A finned motor hangs on the axis of our centrifuge, between two heat sinks. Behind it hangs a diffusion pump, and behind that a duct at y 147 sucks air from between the sinks. Today's task is to close that space from below, so that air enters ahead of the motor and passes its fins.

From the spin axis, x runs sideways and y back:
- Heat sinks: flat undersides from x 54 to 116, y ±146, held by M4 screws from below at x 80, y ±45 and ±132.
- Motor: 66 mm across, in rubber mounts, so it moves slightly.
- Pump: 58 mm across at (0,84); it reaches 215 °C at its hottest.
- Below the sinks, the motor's connector sticks out to x 46 and the pump's outlet to x 42. Both are in place first.
- Cables drop between the sinks ahead of y −52.

We build 400 machines a year.

A single plate could not pass the motor's connector and the pump's outlet from below. The baffle is therefore split along the middle, and each half slides in from its own side. It is a flat sheet, so the same part turned over makes the other half. The two meet with a 0.5 mm gap.

I laser cut it from 1 mm 5052-H32 aluminium. It carries only air, and a plastic sheet could soften beside the pump.

Round cut-outs of 35 and 31 mm radius leave 2 mm to the motor and to the pump. That lets the motor move and still passes little air. Between the sinks the sheet begins at y −45, just ahead of the motor. The space before that stays open as the air's inlet and for the cables.

The outer part reaches to x 90, 36 mm under the sink. Four 4.5 mm holes there share the sink's own screws, so the baffle needs no others.

CAD program (build123d, mm):

```python
"""Air baffle."""

from collections import namedtuple
from build123d import *

GAP = 0.5
PLATE = (318, 292)
SINK_X = 85
SINK_SCREW_Y = (-132, -45, 45, 132)
FINS = 7
FIN_T = 2
FIN_PITCH = 10
BAFFLE_T, BAFFLE_W, BAFFLE_Y, BAFFLE_DRIVE_R, BAFFLE_PUMP_R = 1, 90, -45, 35, 31
PORT_Y = 84
UP = (0, 0, 1)
ON = (Align.CENTER, Align.CENTER, Align.MIN)
Holes = namedtuple("Holes", "at along d depth tap ream sink", defaults=(0, False, 0))  # tap: the thread's pitch; sink: the countersink's diameter


def facing(at, way):
    return Plane(at, z_dir=way).location


def drill(*groups):
    """Drilled holes; a tapped one is plain at its major diameter, over a pilot three pitches deeper."""
    for h in groups:
        with Locations(*[facing(at, h.along) for at in h.at]):
            Cylinder(h.d / 2, h.depth, align=ON, mode=Mode.SUBTRACT)
            if h.tap:
                Cylinder((h.d - h.tap) / 2, h.depth + 3 * h.tap, align=ON, mode=Mode.SUBTRACT)
            if h.sink:
                Cone(h.sink / 2, 0, h.sink / 2, align=ON, mode=Mode.SUBTRACT)


SINK_W = (FINS - 1) * FIN_PITCH + FIN_T
SINK_SCREWS = [(side * (SINK_X - FIN_PITCH / 2), y) for side in (-1, 1) for y in SINK_SCREW_Y]

with BuildPart() as p:
    with BuildSketch():
        front, rear, side = -PLATE[1] / 2, PLATE[1] / 2, SINK_X - SINK_W / 2
        Polygon((GAP / 2, BAFFLE_Y), (side, BAFFLE_Y), (side, front), (BAFFLE_W, front), (BAFFLE_W, rear), (GAP / 2, rear), align=None)
        Circle(BAFFLE_DRIVE_R, mode=Mode.SUBTRACT)
        with Locations((0, PORT_Y)):
            Circle(BAFFLE_PUMP_R, mode=Mode.SUBTRACT)
        fillet(vertices(), 2)
    extrude(amount=BAFFLE_T)
    drill(Holes([(x, y, 0) for x, y in SINK_SCREWS if x > 0], UP, 4.5, BAFFLE_T))

result = p.part
```
